At the back of a mobile robot an opening of 216 × 168 mm, centred 161.5 mm above the floor in a flat wall 260 mm wide, needs a removable closure. The wall has four M4 threads, 117 mm either side of the middle and 70 mm above and below the opening's centre. The closure also carries what the robot uses to reverse onto its charger. An insulating block at 135 mm height has two live M6 studs 50 mm apart, with 10 mm nuts behind, and two screws 100 mm apart. An infrared receiver with an M16 thread sits at 175 mm, and a sensor with two 16 mm eyes, 21 mm apart, at 215. A stick-on safety edge, 210 × 20 mm, lies at 98 mm, its lead 80 mm left of the middle, seen from behind the robot. A motor driver behind needs air. Docking pushes with 25 N. Quantity: 200 a year.

A flat plate does all of this, so it is only cut by laser and powder coated, without a bend. At 250 × 176 mm it laps the opening by 17 mm at the sides, where the screws are, and by 4 mm above and below.

I choose 1.5 mm steel. Taken as a strip between its side screws, with 25 N in the middle, it sees about 25 MPa.

The live studs pass through 20 mm holes. Their nuts bear on the insulating block inside these holes, with some 4 mm between a nut's corners and the steel. The block's own screws have 4.5 mm holes. The receiver gets 16.4 mm, each eye 16.4 mm and the safety edge's lead 9 mm.

Eight upright slots of 60 × 4 mm, four on each side of the sensor, let the driver's warm air out near the top.

The part in build123d (millimetres):

```python
"""Battery door, drawn flat: x to the right as seen from behind the robot, y up from the floor, z outward."""

from build123d import *

FRONT, FRONT_RIGHT, RIGHT, REAR_RIGHT, REAR, REAR_LEFT, LEFT, FRONT_LEFT = range(8)
SHEET = 1.5
CLEAR = {3: 3.4, 4: 4.5, 5: 5.5, 6: 6.6}
SONAR_PITCH = 21
SONAR_D = 16
Z_BUMPER = 88
BUMPER_H = 20
REAR_SONAR = (REAR, 0, 215)
DOCK_RECEIVER = (REAR, 0, 175)
REAR_BUMPER_LEAD = (REAR, -80, Z_BUMPER + BUMPER_H / 2)
CHARGE_Z = 135
CHARGE_SPAN = 50
CHARGE_SCREWS = 100
M16_HOLE = 16.4
BATTERY_DOOR = (250, 176)
BATTERY_DOOR_Z = 161.5
BATTERY_DOOR_SCREWS = [(REAR, i * 117, BATTERY_DOOR_Z + k * 70) for i in (-1, 1) for k in (-1, 1)]
BLOCK_SCREWS = [(REAR, k * CHARGE_SCREWS / 2, CHARGE_Z) for k in (-1, 1)]
CONTACTS = [(REAR, k * CHARGE_SPAN / 2, CHARGE_Z) for k in (-1, 1)]

with BuildPart() as door:
    with BuildSketch():
        with Locations((0, BATTERY_DOOR_Z)):
            RectangleRounded(*BATTERY_DOOR, 8)
        with Locations((-70, 205), (70, 205)):  # vents behind the motor driver
            with GridLocations(12, 0, 4, 1):
                SlotOverall(60, 4, rotation=90, mode=Mode.SUBTRACT)
        with Locations(REAR_SONAR[1:]):
            with GridLocations(SONAR_PITCH, 0, 2, 1):
                Circle(SONAR_D / 2 + 0.2, mode=Mode.SUBTRACT)
    extrude(amount=SHEET)
    for spots, d in (([DOCK_RECEIVER], M16_HOLE), ([REAR_BUMPER_LEAD], 9), (BLOCK_SCREWS + BATTERY_DOOR_SCREWS, CLEAR[4]), (CONTACTS, 20)):
        with Locations(*[(u, z) for _, u, z in spots]):
            Hole(d / 2)

result = door.part
```
